A mains filter board needs its earth connection to the heat sink far behind it. If a filter capacitor fails, the connection must carry the current until the cabinet's 40 A fuses open.

Take the sink's M4 threaded hole as the datum, x across, z forward from the sink's face.
- The board's underside is at z 56, with its earth hole for an M3 screw at x -12.7, on the same level as the M4 hole. Only the front of the board can be reached once it is on.
- On the way it passes a deck opening 16 wide and 12 high, centred on the datum, up to z 4.6. Slots 14 high, open to the left from x 7, follow in a live circuit board at z 17.1 to 18.7 and in a plastic tray at z 45.1 to 52.1.
- The housing's wall is at x -17.8.

The M4 screw is driven straight from the front, before tray and filter board go in. Yearly need: 40,000.

Two parallel faces 56 mm apart, with holes 12.7 mm out of line, ask for a Z. It is blanked from 1.5 mm galvanised steel, 10 mm wide, and bent twice. The flanges point opposite ways, so the upper one leaves the M4 screw open to a straight driver.

The web's near face stands 5.85 mm from the M4 hole. Less the 1.2 mm inside radius, that leaves 4.65 mm of flat, enough for a washer of 9 mm diameter. At 10 mm wide the strap keeps 2 mm to each side of the slots. Between live copper and an earthed strap that is too little by itself, so the live board's copper must stay another 4 mm back from its slot, which makes 6 mm.

The upper flange has a 4.2 mm hole for an M3 clinch nut on its far side. The screw then comes from the front and draws the nut into the sheet.

The narrowest section, beside the M4 hole, is 5.5 × 1.5 = 8.3 mm². In a hard fault the fuses let through some 10,000 A²s, an estimate still to be tested. That puts 10,000 × 0.14 / 8.3² = 20 J/cm³ into the steel, which warms it by about 6 K.

The model, in OpenSCAD:

```openscad
// Earth strap, drawn where it sits in the drive: the brief's datum, the M4 hole at the sink's face, is at [-54, 96, 71.4]. x and z run as in the brief.

$fn = 96;
eps = 0.01;

BOARD = 1.6;
M4_HOLE = 4.5;
CLINCH_NUT_HOLE = 4.2;  // M3; the nut sits behind its sheet, so that its screw draws it in
SINK_X = -17.5;
SINK_TOP = 71.4;
SINK_SCREW_X = SINK_X - 73 / 2;
EARTH_BAR = 1.5;
STRAP = EARTH_BAR;
STRAP_WIDTH = 10;
STRAP_Y = 96;
STRAP_WEB_X = -60.6;
STRAP_FOOT_AT = [SINK_SCREW_X, STRAP_Y];
STRAP_HEAD_AT = [-66.7, STRAP_Y];
FILTER_TOP = 129;
FILTER_Z = FILTER_TOP - BOARD;

function way(a, b) = (b - a) / norm(b - a);
function left(v) = [-v.y, v.x];
function reversed(points) = [for (i = [len(points) - 1 : -1 : 0]) points[i]];

// The points of a square bend, on the left (side = 1) or the right (side = -1) of the path.
function bend(point, before, after, thickness, radius, side) =
    let (
        middle = radius + thickness / 2,
        centre = point + (after - before) * middle,
        r = middle - side * cross(before, after) * thickness / 2,
        steps = $fn / 4
    )
    [for (i = [0 : steps])
        let (a = 90 * i / steps)
        centre + r * (before * sin(a) - after * cos(a))];

// One edge of the strip, from end to end.
function edge(path, thickness, radius, side) =
    let (
        last = len(path) - 1,
        across = side * thickness / 2
    )
    concat(
        [path[0] + left(way(path[0], path[1])) * across],
        [for (i = [1 : last - 1])
            each bend(path[i], way(path[i - 1], path[i]), way(path[i], path[i + 1]), thickness, radius, side)],
        [path[last] + left(way(path[last - 1], path[last])) * across]
    );

// The edge of a strip whose middle runs along path, with square bends of that inside radius.
module folded(path, thickness, radius) {
    polygon(concat(
        edge(path, thickness, radius, -1),
        reversed(edge(path, thickness, radius, 1))
    ));
}

module strap_strip() {
    foot = SINK_TOP + STRAP / 2;
    head = FILTER_Z - STRAP / 2;
    folded([
        [STRAP_FOOT_AT.x + 5.5, foot],
        [STRAP_WEB_X, foot],
        [STRAP_WEB_X, head],
        [STRAP_HEAD_AT.x - 4.5, head]
    ], STRAP, 0.8 * STRAP);
}

module hole(diameter, place, bottom) {
    translate([place.x, place.y, bottom - eps])
        cylinder(d = diameter, h = STRAP + 2 * eps);
}

difference() {
    translate([0, STRAP_Y + STRAP_WIDTH / 2, 0])
        rotate([90, 0, 0])
            linear_extrude(STRAP_WIDTH)
                strap_strip();
    hole(M4_HOLE, STRAP_FOOT_AT, SINK_TOP);
    hole(CLINCH_NUT_HOLE, STRAP_HEAD_AT, FILTER_Z - STRAP);
}
```
